Quarter-turn fasteners hold a touch guard in front of live busbars. This part is the half that is turned from the front; it drives a cam behind the sheet. Distances are from the sheet's front face.

- Sheet 3 ±0.3 mm thick, hole 7.3 mm.
- The cam's bore is round with two flats, at its narrowest 6.1 mm across and 4.5 mm over the flats. It ends in a shoulder 16 mm behind the front face, beyond which the bore is 7.4 mm wide.
- The cam is pushed on from behind and must then stay on; an O-ring presses it away from the sheet.
- Turned 90 degrees with a flat screwdriver, against about 0.2 N m.
- The cam's direction must be readable from the front.
- It must not conduct; -25 to +40 °C.

Quantity: 16,000 a year.

The part passes from a hand's side of the guard to the live side, so it is plastic: PA6-GF30, moulded.

A 7 mm neck turns in the sheet's hole, under a 13 mm head that covers it. Behind the sheet the stem is 6 mm across with flats 4.4 mm apart, and these turn the cam. The stem ends in two barbs, 7 mm over their tips, whose shoulders stand 16 mm behind the front face, where the cam's shoulder lands.

To pass the 6.1 mm bore each barb must move in by about 0.6 mm: 0.45 mm at its middle, but more at its corners beside the flats, which stand 2.72 mm out where the bore leaves 2.12 mm. A 2 mm slit splits the stem and leaves 1 mm for each half. The slit runs on halfway into the neck, which makes the halves longer and so easier to bend.

Two nibs on the head's rim point along the cam. The screwdriver slot, the slit and the barbs all lie so that a mould parted along the axis releases them without slides.

The part in build123d (millimetres):

```python
"""Guard latch. Slotted head whose two nibs show the way of the cam; Z = 0 is the face under it."""

from build123d import *

DRAFT = 0.5
CUT = Mode.SUBTRACT
GUARD_T = 3
LATCH_HEAD_D, LATCH_HEAD_H, LATCH_NIB, LATCH_SLOT = 13, 2.5, 1.2, 1.2
LATCH_NECK_D, LATCH_STEM_D, LATCH_FLATS, LATCH_GRIP, LATCH_BARB_L, LATCH_SLIT = 7, 6, 4.4, 13, 3, 2
ORIGIN = [(0, 0)]
BOTH_WAYS = [Rot(0, 0, 0), Rot(0, 0, 180)]


def rect(x0, x1, y0, y1, r=0, at=ORIGIN):
    with BuildSketch() as sketch:
        with Locations(*at), Locations(((x0 + x1) / 2, (y0 + y1) / 2)):
            if r:
                RectangleRounded(abs(x1 - x0), abs(y1 - y0), r)
            else:
                Rectangle(abs(x1 - x0), abs(y1 - y0))
    return sketch.sketch


def poly(points, r=0, at=ORIGIN):
    clockwise = sum((b[0] - a[0]) * (b[1] + a[1]) for a, b in zip(points, [*points[1:], points[0]])) > 0
    with BuildSketch() as sketch:
        with Locations(*at):
            Polygon(*(points[::-1] if clockwise else points), align=None)
        if r:
            fillet(sketch.vertices(), r)
    return sketch.sketch


def pad(sketch, start, end, draft=DRAFT, plane=Plane.XY, mode=Mode.ADD, r=0):
    """Extrudes a sketch between two heights over a plane. It narrows toward the end by its draft, and r rounds the end's edges."""
    solids = extrude(sketch, amount=abs(end - start), mode=Mode.PRIVATE).solids()
    if draft:
        solids = [solid.draft(solid.faces().sort_by(Axis.Z)[1:-1], Plane.XY, draft) for solid in solids]
    if r:
        solids = [solid.fillet(r, solid.faces().sort_by(Axis.Z)[-1].edges()) for solid in solids]
    prism = Part(list(solids))
    if end < start:
        prism = mirror(prism, Plane.XY, mode=Mode.PRIVATE)
    return add(plane.offset(start) * prism, mode=mode)


def pocket(sketch, start, end, draft=DRAFT, plane=Plane.XY, r=0):
    return pad(sketch, start, end, draft, plane, CUT, r)


def turned(profile, mode=Mode.ADD):
    """Revolves a profile of radii and heights about Z."""
    return revolve(Plane.XZ * poly(profile), Axis.Z, mode=mode)


head, neck, stem, barb = LATCH_HEAD_D / 2, LATCH_NECK_D / 2, LATCH_STEM_D / 2, -GUARD_T - LATCH_GRIP
tip = barb - LATCH_BARB_L
with BuildPart() as latch:
    turned([(0, LATCH_HEAD_H), (head, LATCH_HEAD_H), (head, 0), (neck, 0), (neck, -GUARD_T), (stem, -GUARD_T),
            (stem, barb), (neck, barb), (stem - 0.4, tip), (0, tip)])
    fillet(latch.edges().sort_by(Axis.Z)[-1], 1)
    pad(poly([(head - 1, -1.5), (head + LATCH_NIB, -0.3), (head + LATCH_NIB, 0.3), (head - 1, 1.5)], at=BOTH_WAYS), 0, LATCH_NIB, 0)
    pocket(rect(-LATCH_SLOT / 2, LATCH_SLOT / 2, -head, head), LATCH_HEAD_H, LATCH_HEAD_H - LATCH_SLOT, 0)
    # Split stem, whose flats turn the cam
    pocket(rect(-head, head, LATCH_FLATS / 2, head, at=BOTH_WAYS), tip, -GUARD_T, 0)
    pocket(rect(-LATCH_SLIT / 2, LATCH_SLIT / 2, tip - LATCH_SLIT, -GUARD_T / 2, LATCH_SLIT / 2 - 0.1), -head, head, 0, Plane.XZ)

result = latch.part
```
